Two equal solenoid coils stand side by side in a pressure regulator, on axes 15 mm apart. Design the former on which each is wound. One design must serve both places.
- Winding: 3,100 turns of 0.1 mm enamelled copper wire, 250 ohms. Copper can fill at most 58% of the winding space.
- A brass tube of 7.0 mm outside diameter passes through the middle.
- Below is a flat steel plate. A steel yoke lies 19.2 mm above it, and its two legs, in front and behind, are 15.4 mm apart.
- The coil must not turn about its tube, because its soldered leads run to a circuit board.
- Heat: 26.4² / 250 = 2.8 W at the highest voltage, in pulses, in halls of up to 45 °C.
- Yearly need: 20,000.

The copper alone takes 3,100 × 0.00785 = 24.3 mm², so at 58% fill the winding needs 42 mm². A 9 mm tube wound out to 14 mm over a height of 17 mm gives 2.5 × 17 = 42.5 mm². With two 1 mm flanges the bobbin is 19 mm high, 0.2 mm less than the room under the yoke.

The flanges are 14.4 mm across, so they stand just proud of the wire and clear the yoke's legs. On one side they are square instead of round, with the flat 7.4 mm from the axis. The second bobbin is put in turned by 180°, and the flats face each other 0.2 mm apart. The corners reach about 10 mm from the axis, so neither coil can turn.

PBT with 30% glass stays stiff in thin sections when warm. It is injection moulded, with two slides for the winding space. The bore is 7.15 mm at mid-height and widens to both ends; draft in one direction would take twice as much from the wall at one end.

The model, in FreeCAD:

```python
"""Bobbin."""

from math import radians, tan
import FreeCAD as App
import Part
from FreeCAD import Vector

MOULD_DRAFT = 0.6
VALVE_PITCH = 15
BOBBIN_BORE = 7.15
BOBBIN_TUBE = 9
BOBBIN_FLANGE = 14.4
BOBBIN_T = 1
BOBBIN_PLAY = 0.2
COIL_H = 17
BOBBIN_H = COIL_H + 2 * BOBBIN_T


def slope(length, degrees):
    return length * tan(radians(degrees))


# the flanges' square sides face each other, so that neither coil turns
square = Part.makeBox((VALVE_PITCH - BOBBIN_PLAY) / 2, BOBBIN_FLANGE, BOBBIN_T, Vector(0, -BOBBIN_FLANGE / 2, 0))
corners = [e for e in square.Edges if abs(e.CenterOfMass.z - BOBBIN_T / 2) < 1e-6]
square = square.makeFillet(0.5, corners)
flange = Part.makeCylinder(BOBBIN_FLANGE / 2, BOBBIN_T).fuse(square)

tube = Part.makeCylinder(BOBBIN_TUBE / 2, BOBBIN_H)
bobbin = tube.multiFuse([flange, flange.translated(Vector(0, 0, BOBBIN_H - BOBBIN_T))]).removeSplitter()

mouth = BOBBIN_BORE / 2 + slope(BOBBIN_H / 2, MOULD_DRAFT)
bobbin = bobbin.cut(Part.makeCone(mouth, BOBBIN_BORE / 2, BOBBIN_H / 2))
bobbin = bobbin.cut(Part.makeCone(BOBBIN_BORE / 2, mouth, BOBBIN_H / 2, Vector(0, 0, BOBBIN_H / 2)))

result = bobbin.removeSplitter()
Part.show(result)
```
